The last gear of an actuator turns its lead screw at up to 139 rpm. It is driven by an 11-tooth pinion of module 0.7, 20° pressure angle and +0.4 profile shift, at a centre distance of 19.25 mm. The ratio must be 4:1.

Let z run forward from the rear bearing's front face. The gear fills z 0 to 5.5 on the screw, and the pinion's teeth cover z 0.3 to 6.3. The screw is 8 mm round with two flats 7 mm apart from z 0.7 onward. Behind the gear, the bearing's inner ring is 10.8 mm outside, and its fixed outer ring begins at 11.4 mm, flush at z 0. Ahead sits a 12.4 mm spacer. Casting posts stand 17 mm from the axis.

Torque is 1.3 N m at rated load and 4.6 N m at stall. The screw's pull, 2000 N, also passes through the gear's middle. It runs in grease; 30,000 a year.

Four times 11 gives 44 teeth. The given centre distance is the standard one for 55 teeth, so the shift is −0.4 to balance the pinion's. That makes the gear 31.6 mm across, inside the posts.

At rated load the teeth see 1.32 / 0.0154 = 86 N. The negative shift and the thinning leave their roots 1.22 mm thick, for a form factor of 0.28, so the stress is 86 / (5 x 0.7 x 0.28) = 88 MPa, and over 300 MPa at stall. That rules out plastic. Sintered steel carries it in a copper-carbon grade of about 7 g/cm³, which yields near 400 MPa, and the press forms teeth, flats and hub in one stroke.

The teeth are 5 mm wide and lie wholly within the pinion's length. The remaining 0.5 mm is a small hub that tapers to 10.6 mm. It bears on the bearing's inner ring and holds the turning wheel off the fixed outer ring. The bore has 0.1 mm of play on round and flats, so the gear slides on by hand and the clamped stack holds it axially.

The part in CadQuery (millimetres):

```python
"""Output gear. Its z 0 is the rear face of the teeth, 0.5 mm ahead of the rear bearing's front face."""

from math import acos, cos, degrees, pi, radians, sin, tan
import cadquery as cq

FRONT_BEARING = (8, 22, 7, 12.5, 13.1)
SPACER_BORE = 8.1
OUTPUT_WHEEL = (0.7, 44, -0.4)
PRESSURE_ANGLE, TOOTH_THINNING = 20, 0.05
OUTPUT_W = 5
OUTPUT_HUB_D = 10.6
OUTPUT_HUB_L = 0.5
SCREW_D = 12
FLATS_AF = 7


def polar(radius, angle):
    return radius * cos(radians(angle)), radius * sin(radians(angle))


def tip_radius(module, teeth, shift):
    return module * (teeth / 2 + 1 + shift)


def gear_outline(module, teeth, shift):
    """Involute teeth with rounded roots; the first tooth points along x."""
    angle, pitch = radians(PRESSURE_ANGLE), module * teeth / 2
    base, tip, root = pitch * cos(angle), tip_radius(module, teeth, shift), pitch - module * (1.25 - shift)
    foot, thickness = root + module / 4, module * (pi / 2 + 2 * shift * tan(angle)) - TOOTH_THINNING

    def half(r):
        roll = acos(min(base / r, 1))
        return degrees(thickness / (2 * pitch) + tan(angle) - angle - tan(roll) + roll)

    step = 360 / teeth
    radii = [base + (tip - base) * (k / 4) ** 1.5 for k in range(5)]
    outline = cq.Workplane("XY").moveTo(*polar(foot, -half(foot)))
    for k in range(teeth):
        middle = k * step
        outline = (
            outline.lineTo(*polar(base, middle - half(base)))
            .spline([polar(r, middle - half(r)) for r in radii[1:]], includeCurrent=True)
            .threePointArc(polar(tip, middle), polar(tip, middle + half(tip)))
            .spline([polar(r, middle + half(r)) for r in radii[-2::-1]], includeCurrent=True)
            .lineTo(*polar(foot, middle + half(foot)))
            .threePointArc(polar(root, middle + step / 2), polar(foot, middle + step - half(foot)))
        )
    return outline.close()


def flats_bore(play, start, end):
    """The round bore with two flats, from height start to height end."""
    plane = cq.Workplane("XY", origin=(0, 0, start))
    flats = plane.rect(SCREW_D, FLATS_AF + play).extrude(end - start)
    return plane.circle((FRONT_BEARING[0] + play) / 2).extrude(end - start).intersect(flats)


hub_r = (OUTPUT_HUB_D + 0.2) / 2
hub = cq.Solid.makeCone(
    hub_r,
    hub_r - OUTPUT_HUB_L * tan(radians(11)),
    OUTPUT_HUB_L,
    pnt=cq.Vector(0, 0, 0),
    dir=cq.Vector(0, 0, -1),
)

result = (
    gear_outline(*OUTPUT_WHEEL)
    .extrude(OUTPUT_W)
    .union(cq.Workplane(obj=hub))
    .cut(flats_bore(SPACER_BORE - FRONT_BEARING[0], -OUTPUT_HUB_L, OUTPUT_W))
)
```
